The front plate of a sprayer's fan impeller: it closes twelve blades on the inlet side and guides air into them. Datum: the blades' front edges, on the axis; heights run toward the inlet.

- Impeller: 510 mm across, 2,800 rpm.
- Each blade is 5 mm thick and has two pegs, 5 × 5 mm and 3 mm high, at radii of 233.6 and 175.2 mm. Seen from the inlet, the inner peg lies 21.2 degrees further anticlockwise. Blades repeat every 30 degrees.
- A fixed inlet throat, 260 mm outside, ends 13 mm above the datum. Keep at least 5 mm from it, and overlap it by about 10 mm.
- The casing's inlet flange is 67 mm above the datum.
- Permanently joined to the blades, then balanced.
- 25 a year, in damp, dusty air.

Speed asks for a light, round part. A flat ring of 3 mm aluminium 5052 turning at 2,800 rpm sees about 13 MPa at its eye from its own mass. Each blade, about 148 × 100 × 5 mm and 0.2 kg, pulls outward with 3.4 kN and hangs half of that on the ring, and the twelve together add about 13 MPa more. The sum of 26 MPa stays well below the 65 MPa that 5052 bears at least before it yields, even where welding has softened it. The alloy also welds well to aluminium blades.

The eye has a 272 mm bore, 6 mm clear of the fixed throat all round. It rises as a 24 mm lip, which overlaps the throat by 11 mm and so limits the air that leaks back. A 19 mm radius on the air side turns the flow from the eye into the blades, and the lip stiffens the inner edge.

Spinning forms lip and radius from one sheet on a simple former. Twenty-four round holes of 7.2 mm then take the square pegs, which are 7.07 mm over their corners. The pegs end flush with the 3 mm plate, and are welded there. The holes are drilled in a jig centred in the eye, so that the blades sit true to it.

CAD program (build123d, mm):

```python
"""Impeller shroud."""

import math
from build123d import *

Z = Vector(0, 0, 1)
IMPELLER_D = 510
BLADES = 12
BLADE_BEND = 340
BLADE_CENTRE = 220
BLADE_START = 133
PEGS = (4, 20)
PEG_HOLE = 7.2
SHROUD_T, EYE_D, LIP_R, LIP_L = 3, 272, 16, 24


def polar(r, angle, centre=(0, 0)):
    return (centre[0] + r * math.cos(math.radians(angle)), centre[1] + r * math.sin(math.radians(angle)))


def at(point, z_dir=Z, x_dir=None):
    return Location(Plane(point, x_dir=x_dir, z_dir=z_dir))


def turned(profile):
    """The solid of a closed profile of (radius, z) about Z."""
    with BuildPart() as part:
        with BuildSketch(Plane.XZ):
            Polygon(*profile, align=None)
        revolve(axis=Axis.Z)
    return part.part


def bore(point, way, diameter, depth, tip=True):
    """Drills into the piece that is being built, from point along way."""
    r = diameter / 2
    add(at(point, way) * turned([(0, 0), (r, 0), (r, depth), (0, depth + 0.6 * r * tip)]), mode=Mode.SUBTRACT)


def flared(throat, wall, bend, length, flange):
    """A spun ring: a flange on z = 0 to wall, which turns up into a throat of that bore and length."""
    r = throat / 2
    with BuildPart() as ring:
        with BuildSketch(Plane.XZ) as section:
            Polygon((r, 0), (flange / 2, 0), (flange / 2, wall), (r + wall, wall), (r + wall, length), (r, length), align=None)
            fillet(section.vertices().group_by(Axis.Y)[0].sort_by(Axis.X)[0], bend + wall)
            fillet([v for v in section.vertices() if abs(v.X - r - wall) + abs(v.Y - wall) < 0.01], bend)
        revolve(axis=Axis.Z)
    return ring.part


BLADE_PLACES = [Rot(0, 0, k * 360 / BLADES) * Pos(BLADE_CENTRE, 0) * Rot(0, 0, BLADE_START) for k in range(BLADES)]
PEG_PLACES = [(place * Pos(*polar(BLADE_BEND, angle))).position for place in BLADE_PLACES for angle in PEGS]

with BuildPart() as shroud:
    add(flared(EYE_D, SHROUD_T, LIP_R, LIP_L, IMPELLER_D))
    for point in PEG_PLACES:
        bore(point, Z, PEG_HOLE, 2 * SHROUD_T)

result = shroud.part
```
